Six crossarms slide along the beam of a slab lifter, and each needs a carrier that joins arm to beam, 600 a year in all. The datum is the beam's axis. The beam is 45 mm square with 9 mm corner radii; the arm is 40 mm square, crosses behind it at right angles, and has its front face 24 mm behind the axis. An M12 hand knob at the front must clamp the beam and drop its point into holes in the beam's front face. Hose blocks, 35 mm square, may be screwed on in front, centred 60 mm above and below the axis, with M4 screws 12 mm off their centres both ways. A slab hangs 490 N on the arm, 118 mm behind the axis.

One length of rectangular tube can hold both members: 50 x 100 x 4.5 in S355, sawn to 160 mm. Its 41 mm inside width takes the arm with 0.5 mm a side, and the arm rests against the back wall and is welded in. The length just covers the hose blocks, which end 77.5 mm from the axis.

A 46 mm square window is milled through both side walls for the beam. It leaves 0.5 mm above and below. The knob pulls the window's back edge against the beam, so all the remaining 1 mm lies in front. The slab's 490 N x 118 mm = 58 N m becomes a couple of about 2.1 kN across the 27 mm that is flat between the beam's corner radii. Above and below the window 57 mm of whole tube remains.

In front, a 15 mm hole seats the knob's weld nut. Eight M4 threads take a block's diagonal screws either way round, so every sleeve is alike.

The part in CadQuery (millimetres):

```python
"""Sleeve. The origin is the tube's middle, 18.5 behind the beam's axis; y points to the back and z up."""

import cadquery as cq

SIDES = (-1, 1)
M4_D, M4_PITCH = 4, 0.7
BEAM_W = 45
SLIDE_PLAY = 0.5  # each side, between a tube and a machined opening
ARM_H = 40
ARM_FRONT = 24
ARM_BACK = ARM_FRONT + ARM_H
SLEEVE_W, SLEEVE_H, SLEEVE_WALL, SLEEVE_R = 50, 100, 4.5, 9
SLEEVE_L = 160
SLEEVE_Y = ARM_BACK + SLEEVE_WALL - SLEEVE_H / 2
WINDOW, WINDOW_R = BEAM_W + 2 * SLIDE_PLAY, 8
WINDOW_Y = -SLIDE_PLAY - SLEEVE_Y  # the knob draws the window's back edge against the beam
WELD_NUT_PILOT = 14.8  # DIN 929, M12
BLOCK_Z = 60
BLOCK_SCREWS = 12


def tube(w, h, wall, r, length):
    """A length of rectangular tube along z."""
    bore = cq.Workplane("XY").box(w - 2 * wall, h - 2 * wall, length).edges("|Z").fillet(r - wall)
    return cq.Workplane("XY").box(w, h, length).edges("|Z").fillet(r).cut(bore)


window = (
    cq.Workplane("XY")
    .box(2 * SLEEVE_W, WINDOW, WINDOW)
    .edges("|X")
    .fillet(WINDOW_R)
    .translate((0, WINDOW_Y, 0))
)

front = cq.Workplane("XZ", origin=(0, -SLEEVE_H / 2, 0))
nut_hole = front.circle((WELD_NUT_PILOT + 0.2) / 2).extrude(-(SLEEVE_WALL + 3))
# threads at the major diameter
block_holes = (
    front.pushPoints(
        [(a * BLOCK_SCREWS, side * BLOCK_Z + b * BLOCK_SCREWS) for side in SIDES for a in SIDES for b in SIDES]
    )
    .circle(M4_D / 2)
    .extrude(-(SLEEVE_WALL + 2.5 * M4_PITCH))
)

result = (
    tube(SLEEVE_W, SLEEVE_H, SLEEVE_WALL, SLEEVE_R, SLEEVE_L)
    .cut(window)
    .cut(nut_hole)
    .cut(block_holes)
)
```
